The electrics of a bench machine slide out at the rear as a drawer; this part is the drawer's front. Datum: x right from the middle as the operator sees it, z from the bench, mm.

- Housing opening: x ±296, z 15–110. M4 threads at (±304, 35), (±304, 118), (±100, 118).
- Drawer flange inside: M4 threads at z 36, x −255, −85, 85, 225.
- Fan inside: 60 square, M4 holes 50 apart, centre (−170, 76), blowing 38 m³/h out; fingers kept off.
- Mains inlet from outside: body 27 × 47 at (100, 72), M3 screws 20 to either side.
- Breaker: 12 bush at (150, 72).
- Air regulator outside: M4 at (236, 105), (274, 105). Tube grommet: 16 hole at (205, 85).
- Relay rail inside: M4 at (−30, 53), (−30, 101).
- M4 earth stud: (45, 56).
- Stay 10 above the bench.
- Deburring tumbler: 300 long at most.
- 300 a year.

Nearly everything here is a hole in a flat face, so the door is one laser-cut sheet of 1.5 mm DC01 with a single bend, powder coated. The earth stud and the inner face round it are masked: powder insulates, and this door carries the mains inlet.

It laps the opening by 16 mm at the sides and top, enough for the housing's screws. At the bottom it goes down to z 12 and turns 16 mm forward under the housing. That closes the lower gap and stiffens the 624 mm edge.

Sheet of 1.5 mm holds only two turns of an M4 thread. The inlet and the regulator, which are screwed on from outside, therefore get holes for pressed-in nuts.

The fan's grille is cut straight into the door: nine upright slots, 4 mm wide with 2 mm bars between, inside a 58 mm circle. They open about 1,600 mm², so 38 m³/h leaves at 6.5 m/s.

The door is too long to tumble, so its edges are drawn with a 0.3 mm break.

CAD program (FreeCAD, mm):

```python
"""Rear door."""

import math
import FreeCAD as App
import Part
from FreeCAD import Vector

BACK, FRONT = Vector(0, 1, 0), Vector(0, -1, 0)
SIDES = (-1, 1)
CLINCH = {3: dict(hole=4.2, d=6.3, h=1.5), 4: dict(hole=5.4, d=7.9, h=2)}  # self-clinching nuts give sheet its threads
COVER_T = 1.5  # steel sheet, bent to an inner radius of one thickness
EDGE_BREAK = 0.3  # on the cut edges of panels that are too long to be tumbled
BASE_D = 720
FOOT_H = 15
DECK_Z = (110, 122)
LAP = 16
REAR_Y = BASE_D / 2
DOOR_X, DOOR_Y, DOOR_TOP = 296, REAR_Y + COVER_T, DECK_Z[0]
DOOR_SCREWS = [(s * x, REAR_Y, z) for s in SIDES for x, z in ((DOOR_X + LAP / 2, 35), (DOOR_X + LAP / 2, DOOR_TOP + LAP / 2), (100, DOOR_TOP + LAP / 2))]
FAN_AT, FAN_PITCH = (-170, REAR_Y, 76), 50
FAN_SCREWS = [(FAN_AT[0] + a * FAN_PITCH / 2, REAR_Y, FAN_AT[2] + b * FAN_PITCH / 2) for a in SIDES for b in SIDES]
INLET_AT, INLET_CUT, INLET_PITCH = (100, DOOR_Y, 72), (27.5, 47.5), 40  # IEC 60320 C14
INLET_SCREWS = [(INLET_AT[0] + s * INLET_PITCH / 2, DOOR_Y, INLET_AT[2]) for s in SIDES]
BREAKER_AT, BUSH_HOLE = (150, DOOR_Y, 72), 12.2
REGULATOR_AT, AIR_HOLE_AT, GROMMET_HOLE = (255, DOOR_Y, 85), (205, DOOR_Y, 85), 16
REGULATOR_SCREWS = [(REGULATOR_AT[0] + s * 19, DOOR_Y, REGULATOR_AT[2] + 20) for s in SIDES]
RELAY_AT = (-30, REAR_Y, 77)
RELAY_RAIL_PITCH = 48
RELAY_SCREWS = [(RELAY_AT[0], REAR_Y, RELAY_AT[2] + s * RELAY_RAIL_PITCH / 2) for s in SIDES]
PLATE_SCREWS = [(x, REAR_Y, 36) for x in (-255, -85, 85, 225)]
EARTH_AT = (45, REAR_Y, 56)


def line(a, b):
    return Part.LineSegment(a, b).toShape()


def arc(a, b, c):
    return Part.Arc(a, b, c).toShape()


def bent(y, low, top, half_width, t):
    """Sheet with a flange along its lower edge, as wide as LAP."""
    def at(v, w):
        return Vector(-half_width, v, w)

    cy, cz = y - 2 * t, low + 2 * t  # centre of the bend
    k = math.sqrt(0.5)
    profile = Part.Wire([
        line(at(y - LAP, low), at(cy, low)),
        arc(at(cy, low), at(cy + 2 * t * k, cz - 2 * t * k), at(y, cz)),
        line(at(y, cz), at(y, top)),
        line(at(y, top), at(y - t, top)),
        line(at(y - t, top), at(y - t, cz)),
        arc(at(y - t, cz), at(cy + t * k, cz - t * k), at(cy, low + t)),
        line(at(cy, low + t), at(y - LAP, low + t)),
        line(at(y - LAP, low + t), at(y - LAP, low)),
    ])
    return Part.Face(profile).extrude(Vector(2 * half_width, 0, 0))


def slot(x, z, length, width):
    """An upright slot through the door."""
    r, h = width / 2, (length - width) / 2

    def at(u, w):
        return Vector(x + u, REAR_Y, z + w)

    outline = Part.Wire([
        line(at(r, -h), at(r, h)),
        arc(at(r, h), at(0, h + r), at(-r, h)),
        line(at(-r, h), at(-r, -h)),
        arc(at(-r, -h), at(0, -h - r), at(r, -h)),
    ])
    return Part.Face(outline).extrude(Vector(0, COVER_T, 0))


def holes(points, face, d, depth):
    """Holes that start in a face which looks along `face`."""
    return [Part.makeCylinder(d / 2, depth, Vector(*p), face * -1) for p in points]


def break_edges(panel, t, size):
    """Chamfers outline and openings on both faces of a sheet."""
    edges = []
    for e in panel.Edges:
        c = e.CenterOfMass
        across = e.Length < t + 0.01  # runs through the sheet's thickness
        bend_line = e.BoundBox.XLength > 2 * DOOR_X and c.y > DOOR_Y - LAP + 1 and c.z < DOOR_TOP
        if not across and not bend_line:
            edges.append(e)
    return panel.makeChamfer(size, edges)


low = FOOT_H - 2 * COVER_T
door = bent(DOOR_Y, low, DOOR_TOP + LAP, DOOR_X + LAP, COVER_T)

inlet = Part.makeBox(INLET_CUT[0], COVER_T, INLET_CUT[1],
                     Vector(INLET_AT[0] - INLET_CUT[0] / 2, REAR_Y, INLET_AT[2] - INLET_CUT[1] / 2))
inlet = inlet.makeFillet(1, [e for e in inlet.Edges if e.BoundBox.YLength > COVER_T / 2])

# the fan's grille
grille = [slot(FAN_AT[0] + 6 * k, FAN_AT[2], round(2 * math.sqrt(28**2 - (6 * k) ** 2)), 4) for k in range(-4, 5)]

door = door.cut([inlet] + grille)
door = break_edges(door, COVER_T, EDGE_BREAK)

# Round holes stay square, as they take clinch nuts and screw heads.
drills = holes(DOOR_SCREWS + FAN_SCREWS + PLATE_SCREWS + RELAY_SCREWS, FRONT, 4.8, COVER_T)
drills += holes(INLET_SCREWS, BACK, CLINCH[3]["hole"], COVER_T)
drills += holes(REGULATOR_SCREWS, BACK, CLINCH[4]["hole"], COVER_T)
drills += holes([BREAKER_AT], BACK, BUSH_HOLE, COVER_T)
drills += holes([AIR_HOLE_AT], BACK, GROMMET_HOLE, COVER_T)
drills += holes([EARTH_AT], FRONT, 4, COVER_T)
door = door.cut(drills)

result = door
Part.show(result)
```
